- Passes torque from a gear motor's hub to a removable brush, and lets go when hair snags: slip between 0.16 and 0.6 N m, either way.
- Datum: the hub's flat face; distances run toward the brush.
- Hub: 15.2 mm across, with six face teeth 0.8 mm high and 3.4 mm wide at the root. Their flanks lie at 30° to the face, from 3.9 to 5.7 mm radius. Its spindle is 6.8 mm across and 13.5 mm long, with a 9 mm washer on its end.
- Spring: 9.6 mm outside, round the spindle, 11 mm long between washer and this part; 39 N, rising to 45 N after 0.8 mm.
- Brush socket: 19.5 mm bore, closed at 18.5. Six lands 4 mm wide, pointed over their first 3 mm, reach in to 15.6 mm across, from 4.2 to 18.5. The brush slides on at any angle.
- Greased, near 90 °C.
- 200,000 a year.

One sliding piece does both jobs: grooves for the hub's teeth on one face, splines for the brush round the outside. It is precision moulded in glass-filled nylon.

The six grooves copy the teeth with 0.1 mm clearance. Teeth and grooves have parallel sides, so in slip they bear at the teeth's outer ends, near 5.55 mm radius. At friction 0.25, the flanks slip at 45 N × 5.55 mm × tan 44° = 0.24 N m. Friction at splines and spring ends adds to that, to an estimated 0.34 N m.

The splines lie well outside the teeth, at about 8.6 mm radius. There 0.34 N m is only 40 N, and the drag against sliding about 10 N, so the spring still sets the slip.

The grooves between the splines are 4.3 mm wide for the 4 mm lands. The first 3 mm of each spline is pointed, which turns the brush into line.

A 10 mm pocket holds the spring and leaves a 2.5 mm floor. The piece is 16 mm long, so after its 0.8 mm lift it still clears the socket's end. Both faces look along the mould's pull.

The model, in FreeCAD:

```python
"""Coupling. Its splines lie well outside the teeth, so that they slide under the slip torque; their points turn the brush into line.

z = 0 is the hub's flat face, and the brush lies toward -z.
"""

from math import radians, tan

import FreeCAD as App
import Part
from FreeCAD import Vector

PLAY = 0.2  # between mouldings that move
ROWS = 6
HUB_R = 11.6
CLUTCH_R = 7.6
CLUTCH_T = 2.5
SPINDLE_D = 6.8
TEETH, TOOTH_H, TOOTH_W, TOOTH_R, TOOTH_L, TOOTH_FLANK = 6, 0.8, 3.4, 3.9, 1.8, 30
COUPLING_L, SPLINE_R, SPLINE_W, SPLINE_POINT = 16, 9.5, 4, 3
CLUTCH_SPRING = dict(outer=9.6)

ORIGIN, AXIS = Vector(0, 0, 0), Vector(0, 0, 1)


def core(*points):
    """A solid of revolution about z through the points (r, z), filled to the axis."""
    profile = [(0, points[0][1]), *points, (0, points[-1][1]), (0, points[0][1])]
    face = Part.Face(Part.makePolygon([Vector(r, 0, z) for r, z in profile]))
    return face.revolve(ORIGIN, AXIS, 360)


def splines(*rows):
    """Six equal grooves round the axis, each lofted through rows (z, inner radius, width)."""
    sections = [
        Part.makePolygon(
            [
                Vector(r, -wide / 2, z),
                Vector(HUB_R - 1, -wide / 2, z),
                Vector(HUB_R - 1, wide / 2, z),
                Vector(r, wide / 2, z),
                Vector(r, -wide / 2, z),
            ]
        )
        for z, r, wide in rows
    ]
    spline = Part.makeLoft(sections, True, True)
    return [spline.rotated(ORIGIN, AXIS, (180 + 360 * i) / ROWS) for i in range(ROWS)]


def teeth(gap=0):
    """Face teeth with sloped flanks, standing toward -z."""
    half, high = TOOTH_W / 2 + gap, TOOTH_H + gap
    tip = half - high / tan(radians(TOOTH_FLANK))
    profile = [(-half, 0), (half, 0), (tip, -high), (-tip, -high), (-half, 0)]
    face = Part.Face(Part.makePolygon([Vector(TOOTH_R - 8 * gap, y, z) for y, z in profile]))
    tooth = face.extrude(Vector(TOOTH_L + 16 * gap, 0, 0))
    return [tooth.rotated(ORIGIN, AXIS, 360 * i / TEETH) for i in range(TEETH)]


pocket, back, groove, tip = CLUTCH_SPRING["outer"] / 2 + PLAY, -CLUTCH_T - PLAY, SPLINE_W + 0.3, SPLINE_R - 1
coupling = core((tip, -COUPLING_L), (SPLINE_R - 0.12, 1.5 - COUPLING_L), (SPLINE_R, back), (CLUTCH_R, back), (CLUTCH_R - 0.03, 0))
coupling = coupling.rotated(ORIGIN, AXIS, 180 / ROWS)  # the seam falls in a groove, so each spline's face stays whole
coupling = coupling.cut(
    splines((-COUPLING_L, CLUTCH_R - 0.5, tip - 0.4), (SPLINE_POINT - COUPLING_L, CLUTCH_R - 0.05, groove + 0.2), (back, CLUTCH_R + 0.05, groove))
)
coupling = coupling.cut(
    core((pocket + 0.13, -COUPLING_L), (pocket, -CLUTCH_T), (SPINDLE_D / 2 + 0.15, -CLUTCH_T), (SPINDLE_D / 2 + 0.15, 0))
)
coupling = coupling.cut(teeth(0.1))

result = coupling
Part.show(result)
```
